We need the bumper that runs round the foot of an indoor serving robot, 150 a year. It meets table legs and shoes at up to 1.2 m/s with 105 kg behind it, and gets wet-wiped daily.

Heights are from the floor, positions from the base's centre. It fixes to a steel plate, 500 wide and 552 long, with sides bowed to R756 and corners of R156, lying from 38 to 44. The plate has M3 standoffs that end at 48, at (±45, ±260), (±216, ±162.6) and (±234.4, ±40). The body shell, 490 by 542 outside and 3 thick, must stand on your part at 67. Castors sweep circles of 112 diameter about (±144, ±180). At x = ±241 a steel tongue, 2 by 40, hangs into a notch in the plate's rim. Stay 20 clear of the floor, and no more than 25 outside the plate.

It has to give, survive water and detergent, and hide the plate's edge, so I mould it in one ring from EPDM. A ring has no joint to peel open.

Outside it measures 518 by 570 and runs from 30 to 67. It laps over the plate's rim with 0.5 of play, which leaves 8.5 of rubber between a chair leg and the steel, and it stands 14 outside the shell. It will not swallow the 76 J of a full-speed hit (½ × 105 × 1.2²), but it keeps metal and shell off the furniture. The top edge is rounded by 11 and still leaves a flat under the shell.

Inside, a flange 5 thick lies on the plate and takes the twelve screws. The standoffs end 1 below its top, so each screw squeezes the rubber by 1 and no more. The flange is cut back round the castors' circles and slotted for the two tongues.

The model, in OpenSCAD:

```openscad
// Skirt.

$fn = 96;

BODY_W = 488;
BODY_L = 540;
BOW_R = 750;
CORNER_R = 150;
CLEAR_M4 = 4.5;  // clearance hole
FLOOR_Z = 38;
STEEL_T = 6;
FLOOR_OUT = 6;
FLOOR_TOP = FLOOR_Z + STEEL_T;
SHEET_T = 2;
CASTOR_X = 144;
CASTOR_Y = 180;
CASTOR_OPENING = 118;
CASTORS = [for (t = [-1, 1], s = [1, -1]) [s * CASTOR_X, t * CASTOR_Y]];
SKIRT_OUT = 15;
SKIRT_Z = 30;
SKIRT_TOP = 67;
SKIRT_ROUND = 11;
SKIRT_LOW_ROUND = 4;
SKIRT_FLANGE = 5;
SKIRT_IN = -14;
SKIRT_SCREW_OUT = -8.5;
SHELL_Z = SKIRT_TOP;
SHELL_WALL = 3;
SHELL_OUT = 1;
SHELL_DRAFT = 1;
SIDE_BRACKET_W = 40;  // the side bracket's lower end is the steel tongue

SIDE_CENTRE = [BODY_W / 2 - BOW_R, 0];
END_CENTRE = [0, BODY_L / 2 - BOW_R];
CHORD = END_CENTRE - SIDE_CENTRE;
CORNER_CENTRE = SIDE_CENTRE + CHORD / 2
    + [-CHORD.y, CHORD.x] / norm(CHORD) * sqrt(pow(BOW_R - CORNER_R, 2) - pow(norm(CHORD), 2) / 4);

// the directions in which the corner's arc meets the side's and the end's
SIDE_A = atan2(CORNER_CENTRE.y - SIDE_CENTRE.y, CORNER_CENTRE.x - SIDE_CENTRE.x);
END_A = atan2(CORNER_CENTRE.y - END_CENTRE.y, CORNER_CENTRE.x - END_CENTRE.x);

BOW_STEPS = 24;
CORNER_STEPS = 32;
eps = 0.01;

// An arc's points from angle a to b, without the last one.
function arc(centre, r, a, b, steps) =
    [for (i = [0 : steps - 1]) let (w = a + (b - a) * i / steps) centre + r * [cos(w), sin(w)]];

// The base's outline, grown by out.
function outline(out = 0) =
    let (half = concat(
        arc(SIDE_CENTRE, BOW_R + out, -SIDE_A, SIDE_A, BOW_STEPS),
        arc(CORNER_CENTRE, CORNER_R + out, SIDE_A, END_A, CORNER_STEPS),
        arc(END_CENTRE, BOW_R + out, END_A, 180 - END_A, BOW_STEPS),
        arc([-CORNER_CENTRE.x, CORNER_CENTRE.y], CORNER_R + out, 180 - END_A, 180 - SIDE_A, CORNER_STEPS)
    ))
    concat(half, [for (p = half) -p]);

module plan(out = 0) {
    polygon(outline(out));
}

// The y of the outline's front half at x.
function front_y(x, out) =
    let (
        bow = abs(x) < cos(END_A) * (BOW_R + out),
        centre = bow ? END_CENTRE : CORNER_CENTRE,
        r = (bow ? BOW_R : CORNER_R) + out
    )
    -centre.y - sqrt(r * r - pow(abs(x) - centre.x, 2));

SKIRT_SIDE_Y = 40;
SKIRT_SPOTS = concat(
    [for (x = [45, 216]) [x, front_y(x, SKIRT_SCREW_OUT)]],
    [[SIDE_CENTRE.x + sqrt(pow(BOW_R + SKIRT_SCREW_OUT, 2) - pow(SKIRT_SIDE_Y, 2)), -SKIRT_SIDE_Y]]
);
SKIRT_SCREWS = [for (p = SKIRT_SPOTS, s = [1, -1], t = [1, -1]) [s * p.x, t * p.y]];
SIDE_BOW = 0.35;  // how far the shells bow away from a flat side bracket
SIDE_X = BODY_W / 2 + SHELL_OUT - SHELL_WALL - SIDE_BOW;  // the bracket's outer face at SHELL_Z

// The x that lies depth behind a side bracket's outer face, at height z.
function side_x(z, depth) = SIDE_X - depth - (z - SHELL_Z) * tan(SHELL_DRAFT);

HALF_T = SHEET_T / 2;

// All that the skirt's outside encloses.
module skirt_body() {
    // [out, z] up the outside, with both rounded edges
    profile = concat(
        [for (a = [0 : 15 : 90])
            [SKIRT_OUT - SKIRT_LOW_ROUND * (1 - sin(a)), SKIRT_Z + SKIRT_LOW_ROUND * (1 - cos(a))]],
        [for (a = [0 : 7.5 : 90])
            [SKIRT_OUT - SKIRT_ROUND * (1 - cos(a)), SKIRT_TOP - SKIRT_ROUND * (1 - sin(a))]]
    );
    n = len(outline());
    last = len(profile) - 1;
    points = [for (q = profile) for (p = outline(q[0])) [p.x, p.y, q[1]]];
    sides = [for (k = [0 : last - 1], i = [0 : n - 1])
        let (j = (i + 1) % n, low = k * n, high = low + n)
        each [[low + i, high + i, high + j], [low + i, high + j, low + j]]];
    bottom = [for (i = [0 : n - 1]) i];
    top = [for (i = [n - 1 : -1 : 0]) last * n + i];
    polyhedron(points, concat([bottom], sides, [top]), convexity = 4);
}

difference() {
    skirt_body();

    // it laps over the floor plate's rim
    translate([0, 0, FLOOR_TOP - SKIRT_Z])
        linear_extrude(SKIRT_Z) plan(FLOOR_OUT + 0.5);
    translate([0, 0, FLOOR_TOP - eps])
        linear_extrude(SKIRT_Z) plan(SKIRT_IN);
    translate([0, 0, FLOOR_TOP + SKIRT_FLANGE])
        linear_extrude(SKIRT_Z) plan(SHELL_OUT - SHELL_WALL - 0.5);

    for (s = [1, -1])
        translate([s * side_x(FLOOR_TOP, HALF_T), 0, FLOOR_TOP - eps + SKIRT_Z / 2])
            cube([SHEET_T + 2, SIDE_BRACKET_W + 2, SKIRT_Z], center = true);

    for (p = CASTORS)
        translate([p.x, p.y, FLOOR_TOP - eps])
            cylinder(r = CASTOR_OPENING / 2 - 1.5, h = SKIRT_FLANGE + 2 * eps);

    for (p = SKIRT_SCREWS)
        translate([p.x, p.y, FLOOR_TOP - eps])
            cylinder(d = CLEAR_M4, h = SKIRT_FLANGE + 2 * eps);
}
```
